Between a rover's pan spindle and its camera head there must be a light, stiff mast that also carries the head's cable. Heights are from the floor of the lower socket.

- Lower socket: bore 18.1, up to 30. Screws M3 from behind at 8 and 22.
- Upper socket: bore 18.1, from 266 to its floor at 283. One M3 screw from the front at 275.
- Both ends get a tapped plug for these screws, with a head 2 thick between mast and socket floor. The upper plug also takes a cable clip's M3 screw, from behind at 261.
- The cable, 7 mm thick, arrives from the rover's right at about 70 and leaves to the rear at about 223. The tilt unit's lead, 2.5 mm thick, goes the same way beside it.

The head may be pushed with 35 N at 387, from any side. Two a year, used outdoors.

A stock 18 x 2 tube fits the sockets as it comes. It is sawn to 279 mm, which leaves 2 mm at each end for the plugs' heads. Two pieces a year need nothing more than sawing, drilling and milling.

The cable needs two openings, each a slot 9 wide and 34 high: room for 7 mm of cable, edging, and a gentle way in. The tilt unit's lead passes above or below the cable. One faces right at 70, the other rearward at 223. They are far apart and in different walls, so no section loses both sides.

The lower slot is the weakest place. A sideways push gives 35 N x 0.33 m = 11.5 N m there, and with the wall cut away on one side that makes about 57 MPa. 6061-T6 yields at about 275.

The screw holes are 3.4 mm and go through one wall only, so the socket screws clamp that wall between plug and socket.

CAD program (build123d, mm):

```python
"""Mast tube. z is the height above the ground, and the lower socket's floor lies at z = 304 (MAST_FOOT).
The rover faces -y, so its right is -x, which is called LEFT here."""

from build123d import *

TILT_Z = 600
CLEAR = {2: 2.4, 2.5: 2.9, 3: 3.4, 4: 4.5}
SPINDLE_RIB_D = 30
MAST_D, MAST_WALL, MAST_FOOT, MAST_TOP, MAST_SCREWS_Z = 18, 2, 304, 587, (312, 326)
MAST_SLOT = (9, 34)
MAST_SLOTS_Z = (374, 527)
PLUG_HEAD_T = 2
TEE_D = 23
SOCKET_SCREW_Z = -21
TUBE_CLIP_LEAN = 20
UP = (0, 0, 1)
RIGHT = (1, 0, 0)
LEFT = (-1, 0, 0)
BACK = (0, 1, 0)
FORE = (0, -1, 0)
ON, UNDER = (Align.CENTER, Align.CENTER, Align.MIN), (Align.CENTER, Align.CENTER, Align.MAX)


def at(x, y, z, out=UP):
    """The place of a hole and of its screw; out points away from the work."""
    return Plane((x, y, z), z_dir=out).location


def drill(places, d, depth):
    with Locations(*places):
        Cylinder(d / 2, depth, align=UNDER, mode=Mode.SUBTRACT)


MAST_SCREWS = [at(0, SPINDLE_RIB_D / 2 - 1, z, BACK) for z in MAST_SCREWS_Z]
MAST_SLOTS = [Plane((0, 0, z), x_dir=UP, z_dir=out) for z, out in zip(MAST_SLOTS_Z, (LEFT, BACK))]
SOCKET_SCREW = at(0, -TEE_D / 2, SOCKET_SCREW_Z, FORE)
TUBE_CLIP = Plane((0, MAST_D / 2, MAST_TOP + MAST_FOOT - MAST_SCREWS_Z[1]), x_dir=RIGHT, z_dir=BACK).location * Rot(0, 0, TUBE_CLIP_LEAN)  # on the upper plug's second thread
TUBE_ENDS = (MAST_FOOT + PLUG_HEAD_T, MAST_TOP - PLUG_HEAD_T)

with BuildPart() as tube:
    with Locations((0, 0, TUBE_ENDS[0])):
        Cylinder(MAST_D / 2, TUBE_ENDS[1] - TUBE_ENDS[0], align=ON)
    drill([at(0, 0, MAST_TOP)], MAST_D - 2 * MAST_WALL, MAST_TOP - MAST_FOOT)
    drill(MAST_SCREWS, CLEAR[3], SPINDLE_RIB_D / 2 - 1)
    drill([Pos(0, 0, TILT_Z) * SOCKET_SCREW], CLEAR[3], TEE_D / 2)
    drill([TUBE_CLIP], CLEAR[3], MAST_D / 2)
    for slot in MAST_SLOTS:  # the head's cable goes in at the side and comes out behind
        with BuildSketch(slot):
            SlotOverall(*MAST_SLOT[::-1])
        extrude(amount=MAST_D, mode=Mode.SUBTRACT)

result = tube.part
```
